The panel shuts the back of a furnace casing, stays on in service and carries about 2.5 kg of gas fittings on one side and 3.7 kg on the other, 15 a year. From the centre plane (x runs to the right as seen from the furnace's front) and the floor, it screws with M6 to posts at x ±616, heights 720, 1,150 and 1,580; the posts' inner faces are at ±586 and run below the frame, which spans 650 to 1,648. Heaters and probes are drawn out through it within x ±339 and heights 773 to 1,406, behind two screwed covers with M6 screws at x ±365 (760, 1,080, 1,400) and ±30 (725, 1,435). Fittings sit at x 485 and 545, height 896 (M6); −500 and −440 at 1,149 (M6); −470 at 1,010 and 1,070 (M5); and 570 at 1,275 and 1,335 (M5), and warm air behind the panel must escape. The heaters run on 230 V, so an earth wire goes to an M6 stud on the panel's inner face, at x −420, height 830.

Everything but the fittings' few kilograms is a matter of reach and access, so thin sheet is enough: 1.5 mm DC01, laser-cut, folded and painted. The earth stud, which the program leaves out, is welded on and kept free of paint.

The opening is 700 × 680 mm, from 740 to 1,420 high. That leaves 11 mm beside the outermost heater and 14 above the probes, and still a strip on either side for the gas fittings. Top and bottom edges fold inward over the frame and stiffen the sheet. They stand 1,002 mm apart inside, which leaves 2 mm of play at each end: at 998 mm, just the frame's own height, paint or a frame welded slightly too high would keep the panel from going on. The folds are only 1,168 mm long, because the posts run on past the bottom edge, while the flat face reaches out to ±644 to cover them.

Sheet of 1.5 mm holds no useful thread, so the M6 points of covers and fittings get 9 mm holes for rivet nuts, while the post screws pass through 7 mm holes. The M5 fittings are screwed from inside through 5.5 mm holes. A row of 32 slots, 60 × 6 mm, near the top gives the rising air about 110 cm².

CAD program (CadQuery, mm):

```python
"""Rear panel. Stays on the casing, with the gas inlet on one side of its opening and exhaust and vacuum on the other.

The origin lies on the centre plane and the panel's inner face, 650 above the floor; y points up, z to the rear, and x against that of the brief.
"""

import cadquery as cq

SIDES = (-1, 1)
RIVET_HOLE = 9
RIVET_HEAD = 0.5
WIDTH = 1300
LEG_WALL = 4
POST = 60
POST_X = WIDTH / 2 - LEG_WALL - POST / 2
INNER_X, OUTER_X = POST_X - POST / 2, POST_X + POST / 2
CASE_Z0 = 650
FRAME_TOP = 1648
SKIN = 1.5
SKIN_FOLD = 26
FOLD_PLAY = 2  # between the frame and each fold, for paint and the frame's welding
REAR_SCREW_ZS = (720, 1150, 1580)
SLOT_L, SLOT_W, SLOT_PITCH = 60, 6, 30  # vents of the panels
REAR_SLOTS = 32
REAR_SLOT_ROW = 900
HATCH_X = 350
HATCH_ZS = (740, 1420)
HATCH_LAP = 30
HATCH_SCREW_X, HATCH_SCREW_ZS = 30, (760, 1080, 1400)
MANIFOLD_W = 50
MANIFOLD_SCREW_AT = (30, 16)
MANIFOLD_X, MANIFOLD_Z = 515, 880  # block for exhaust and vacuum, low enough for the exhaust's condensate to drain into it
FLOWMETER_X, FLOWMETER_Z, FLOWMETER_L = -470, 1040, 160
NIPPLE_L = 46
NIPPLE_THREAD_L = 13
TRAP_X = 570
TRAP_Z = 1250

HEIGHT = FRAME_TOP - CASE_Z0
INLET_Z = FLOWMETER_Z + FLOWMETER_L / 2 + NIPPLE_L - 2 * NIPPLE_THREAD_L + MANIFOLD_W / 2

# places on the casing, as (x, z)
REAR_SCREWS = [(s * POST_X, z) for s in SIDES for z in REAR_SCREW_ZS]
HATCH_HOLES = [(HATCH_X + HATCH_LAP / 2, z) for z in HATCH_SCREW_ZS] + [(HATCH_SCREW_X, z + k * HATCH_LAP / 2) for k, z in zip(SIDES, HATCH_ZS)]
HATCH_SCREWS = [(s * x, z) for s in SIDES for x, z in HATCH_HOLES]
MANIFOLD_SCREWS = [(MANIFOLD_X + s * MANIFOLD_SCREW_AT[0], MANIFOLD_Z + MANIFOLD_SCREW_AT[1]) for s in SIDES]
FLOWMETER_SCREWS = [(FLOWMETER_X, FLOWMETER_Z + s * 30) for s in SIDES]
INLET_SCREWS = [(FLOWMETER_X + s * MANIFOLD_SCREW_AT[0], INLET_Z - MANIFOLD_SCREW_AT[1]) for s in SIDES]
TRAP_SCREWS = [(TRAP_X, TRAP_Z + z) for z in (25, 85)]


def on_panel(places):
    """Places on the casing in the frame of the panel, which is seen from behind."""
    return [(-x, z - CASE_Z0) for x, z in places]


def folded_block(length, y0, y1, z1, r):
    """A block from the ends of the folds up to z1, with its upper long edges rounded."""
    return (
        cq.Workplane("XY", origin=(0, (y0 + y1) / 2, -SKIN_FOLD))
        .box(length, y1 - y0, z1 + SKIN_FOLD, centered=(True, True, False))
        .edges("|X and >Z")
        .fillet(r)
    )


# A casing panel whose top and bottom edges fold over the frame; z points outward
length = 2 * INNER_X - 4
y0, y1 = -FOLD_PLAY, HEIGHT + FOLD_PLAY  # inner faces of the folds
panel = folded_block(length, y0 - SKIN, y1 + SKIN, SKIN, 2 * SKIN).cut(folded_block(length, y0, y1, 0, SKIN))
panel = panel.union(
    cq.Workplane("XY", origin=(0, HEIGHT / 2, 0)).box(2 * (OUTER_X - 2), HEIGHT - 6, SKIN, centered=(True, True, False))
)

hatch = (
    cq.Workplane("XY", origin=(0, sum(HATCH_ZS) / 2 - CASE_Z0, 0))
    .box(2 * HATCH_X, HATCH_ZS[1] - HATCH_ZS[0], SKIN, centered=(True, True, False))
    .edges("|Z")
    .fillet(10)
)

# Slots that let air rise between the lining and the panel
vents = (
    cq.Workplane("XY", origin=(0, REAR_SLOT_ROW, 0))
    .rarray(SLOT_PITCH, 1, REAR_SLOTS, 1)
    .slot2D(SLOT_L, SLOT_W, 90)
    .extrude(SKIN)
)

panel = panel.cut(hatch).cut(vents)

# Screw holes, and lightly countersunk holes for the rivet nuts
result = (
    panel.copyWorkplane(cq.Workplane("XY", origin=(0, 0, SKIN)))
    .pushPoints(on_panel(REAR_SCREWS))
    .hole(7, 5)
    .pushPoints(on_panel(FLOWMETER_SCREWS + TRAP_SCREWS))
    .hole(5.5, 5)
    .pushPoints(on_panel(MANIFOLD_SCREWS + INLET_SCREWS + HATCH_SCREWS))
    .cskHole(RIVET_HOLE, RIVET_HOLE + 2 * RIVET_HEAD, 90)
)
```
